- The grip of a toy robot's drive wheel on wood, tile and laminate.
- Wheel: rim 18 mm across and 7 mm wide, with a bead round its middle, 0.35 mm high and 1.6 mm wide at its foot.
- Axle height: 11 mm above the floor.
- Free width, measured from the wheel's middle: 4.0 mm on the gear side, 4.3 mm on the other.
- Load: 2.5 N in normal play, 5 N when one foot carries everything. The drive can give 0.06 N m at stall.
- The robot turns on the spot, so the tyre is also scrubbed sideways.
- It must go on by hand and stay on without adhesive, and leave no marks on floors.
- Two per robot; 200,000 a year.

Axle height fixes the outside at 22 mm, and the wall is moulded 2.2 mm thick. On the rim the outside grows to about 22.3 mm, which lifts the axle by less than 0.2 mm and does no harm. The tyre's bore is 17.6 mm on the 18 mm rim, so it is stretched by 2.3 % and grips by itself. On its way it must pass the bead, 18.7 mm across, which stretches it by about 6 % for a moment. That is still little enough to push on by hand.

Turning on the spot drags the tyre sideways. A V-groove inside, 0.35 mm deep, takes the wheel's bead and keeps the tyre from walking off. The tyre is 7 mm wide like the rim and clears the gear side by 0.5 mm.

Twenty-four half-round grooves, 0.5 mm deep, cross the tread. Between such a groove and the V inside, 1.35 mm of material is left.

TPE is chosen over cured rubber because it runs on an ordinary injection machine in a short cycle, and the soft ring can be stripped off the core over its small undercut. Grip and marking need a test on real floors.

The model, in build123d:

```python
"""Tyre. It is stretched onto the wheel, and its groove takes the wheel's bead."""

from build123d import *

SIDE = Plane.YZ
WHEEL_D = 22
HUB_D = 18
WHEEL_WIDTH = 7
TYRE_BEAD = 0.35


def turned(plane, profile, at=(0, 0), side=1):
    """A profile of (radius, w) revolved about the plane's normal through at; it is closed along the axis unless it ends where it began."""
    points = profile[:-1] if profile[0] == profile[-1] else [(0, profile[0][1])] * bool(profile[0][0]) + profile + [(0, profile[-1][1])] * bool(profile[-1][0])
    face = Face(Wire.make_polygon([plane.from_local_coords((at[0] + r, at[1], side * w)) for r, w in points]))
    return Solid.revolve(face, 360, Axis(plane.from_local_coords((*at, 0)), plane.z_dir))


def cut(*tools):
    add(list(tools), mode=Mode.SUBTRACT)


inside = HUB_D / 2 - 0.2
with BuildPart() as tyre:
    with BuildSketch(SIDE):
        Circle(WHEEL_D / 2)
        Circle(inside, mode=Mode.SUBTRACT)
        with PolarLocations(WHEEL_D / 2, 24, 7.5):
            Circle(0.5, mode=Mode.SUBTRACT)
    extrude(amount=WHEEL_WIDTH / 2, both=True)
    cut(turned(SIDE, [(inside - TYRE_BEAD, -1.6), (inside + TYRE_BEAD, 0), (inside - TYRE_BEAD, 1.6)]))

result = tyre.part
```
